Output shaft of a stepper motor. Depths run back from the mounting face.
- Coupling: 6.35 (+0/-0.013), 20.6 out, with a flat 0.5 deep over the last 6.
- Bearings: bore 8, inner rings 12.5 across, at depths 1 to 8 and 28 to 35, pressed on from each end.
- Rotor: a ring magnet, bore 12.5 and 2 thick, centred at depth 18. A toothed iron core 8 long goes on each side of it, bore 10.5 with a flat 4.38 from the axis, under a tooth. The cores need half a tooth of offset out of 50 teeth. The brittle magnet must not take the pressing force, nor be bridged magnetically.
- Loads: 75 N across at 20 from the face, 15 N along, 0.4 N m, 1,500 rpm.
- The rotor's rim must run true within 0.01.
- Back end no deeper than 36.5.
- 20,000 a year.

Bridging the magnet would steal its flux, so the shaft is austenitic 303, which also turns freely. It is 56.1 long, with a centre in each end for grinding journals and rotor on one axis.

Diameters grow toward the middle, so everything goes on from its own end: 6.35 nose, 8 journals, 10.6 knurled seats and a 12.3 collar. The seats' ends are the bearing shoulders. The collar is 2.1 long against a 2 mm magnet, so both cores stop on it and the magnet sits unloaded in 0.1 of glue space.

A flat on each seat, 4.4 from the axis, clocks its core. The two stand 90° apart, which is 12.5 teeth and gives the half-tooth offset. Undercuts 0.15 deep let rings and cores seat fully.

The weakest section is the nose at the face: 75 × 20 / (π × 6.35³ / 32) = 60 MPa, low for this steel even with the sharp step.

CAD program (FreeCAD, mm):

```python
"""Shaft. The mounting face is at z = 0 and the nose points to +z, so depths are negative z."""

import math
import FreeCAD as App
import Part
from FreeCAD import Vector

SHAFT_D = 6.35
SHAFT_OUT = 20.6
FLAT_L = 6
FLAT_DEPTH = 0.5
CHAMFER = 0.3
SHEET = 0.5
STATOR_SHEETS = 22
FRONT_SHEETS = 9
REAR_SHEETS = 5
BAND_FRONT = 13.5
STACK = SHEET * (FRONT_SHEETS + STATOR_SHEETS + REAR_SHEETS)
STACK_FRONT = BAND_FRONT - SHEET * FRONT_SHEETS
STACK_REAR = STACK_FRONT + STACK
STACK_MIDDLE = STACK_FRONT + STACK / 2
TEETH = 50
TOOTH_ANGLE = 360 / TEETH
CORE_SHEETS = 16
CORE_L = CORE_SHEETS * SHEET
MAGNET_BORE = 12.5
MAGNET_T = STACK - 2 * CORE_L
KNURL_D = 10.6  # the straight knurl is drawn as a plain seat
CORE_STOP_D = MAGNET_BORE - 0.2  # a collar of the shaft centres the magnet, and both cores stop on it
CORE_STOP_L = MAGNET_T + 0.1  # so that the press does not load the magnet
FRONT_STOP = STACK_MIDDLE - CORE_STOP_L / 2
REAR_STOP = STACK_MIDDLE + CORE_STOP_L / 2
CORE_FLAT = 4.4  # from the axis; a flat on each seat clocks its core, whichever way up that goes on
CORE_FLAT_RELIEF = 0.1  # the flats run this far into the collar
CORE_FLAT_ANGLE = 12.5 * TOOTH_ANGLE  # the two flats stand square to each other: twelve teeth and a half
BEARING_BORE = 8
BEARING_W = 7
JOURNAL_D = BEARING_BORE + 0.001  # j5; of 8 to 23 microns of play, fit and heat take 6
BEARING_GAP = 1  # to the stack's end
FRONT_SHOULDER = STACK_FRONT - BEARING_GAP
REAR_BEARING = STACK_REAR + BEARING_GAP
NECK_FLAT = 0.5  # the undercut at each shoulder of the shaft
NECK_RAMP = 25
SHAFT_IN = REAR_BEARING + BEARING_W + 0.5
CENTRE_D = 2  # 60 degree centres for grinding
UNDERCUT = 0.15  # depth a side, so that rings and cores seat fully on their shoulders


def slope(degrees):
    return math.tan(math.radians(degrees))


def half_section(points):
    """The half section through (radius, z) points, for revolving about Z."""
    return Part.Face(Part.makePolygon([Vector(r, 0, z) for r, z in points + points[:1]]))


def neck(r, z, way, extra=0.0):
    """A seat of radius r runs into its undercut and up to the shoulder at z; it comes from the side of way."""
    return [(r + extra, z + way * (NECK_FLAT + (UNDERCUT + extra) / slope(NECK_RAMP))), (r - UNDERCUT, z + way * NECK_FLAT), (r - UNDERCUT, z)]


def shaft_half(end, shoulder, stop, extra):
    """Radius and z from the outer end of a journal, over the core's seat, up to the collar; extra is the grinding stock a side."""
    journal, knurl, collar, c, way = JOURNAL_D / 2, KNURL_D / 2, CORE_STOP_D / 2, CHAMFER, math.copysign(1, end - stop)
    return [(journal - c, end), (journal + extra, end - way * (c + extra)), *neck(journal, shoulder, way, extra),
            (knurl - c, shoulder), (knurl, shoulder - way * c), *neck(knurl, stop, way), (collar - c, stop), (collar, stop - way * c)]


def shaft_front(extra=0.0):
    nose = SHAFT_D / 2
    return [(nose - CHAMFER, SHAFT_OUT), (nose + extra, SHAFT_OUT - CHAMFER - extra), (nose + extra, 0), *shaft_half(0, -FRONT_SHOULDER, -FRONT_STOP, extra)]


def shaft_rear(extra=0.0):
    return shaft_half(-SHAFT_IN, -REAR_BEARING, -REAR_STOP, extra)


centre = CENTRE_D / 2 / slope(30)
section = half_section([(0, SHAFT_OUT - centre), (CENTRE_D / 2, SHAFT_OUT), *shaft_front(), *reversed(shaft_rear()), (CENTRE_D / 2, -SHAFT_IN), (0, centre - SHAFT_IN)])
shaft = section.revolve(Vector(0, 0, 0), Vector(0, 0, 1), 360)

nose_flat = Part.makeBox(SHAFT_D, SHAFT_D, 2 * FLAT_L, Vector(-SHAFT_D / 2, SHAFT_D / 2 - FLAT_DEPTH, SHAFT_OUT - FLAT_L))
front_flat = Part.makeBox(CORE_STOP_D, CORE_STOP_D, STACK, Vector(CORE_FLAT, -CORE_STOP_D / 2, -FRONT_STOP - CORE_FLAT_RELIEF))
front_flat.rotate(Vector(0, 0, 0), Vector(0, 0, 1), CORE_FLAT_ANGLE)
rear_flat = Part.makeBox(CORE_STOP_D, CORE_STOP_D, STACK, Vector(CORE_FLAT, -CORE_STOP_D / 2, CORE_FLAT_RELIEF - REAR_STOP - STACK))
shaft = shaft.cut(nose_flat).cut(front_flat).cut(rear_flat)

result = shaft
Part.show(result)
```
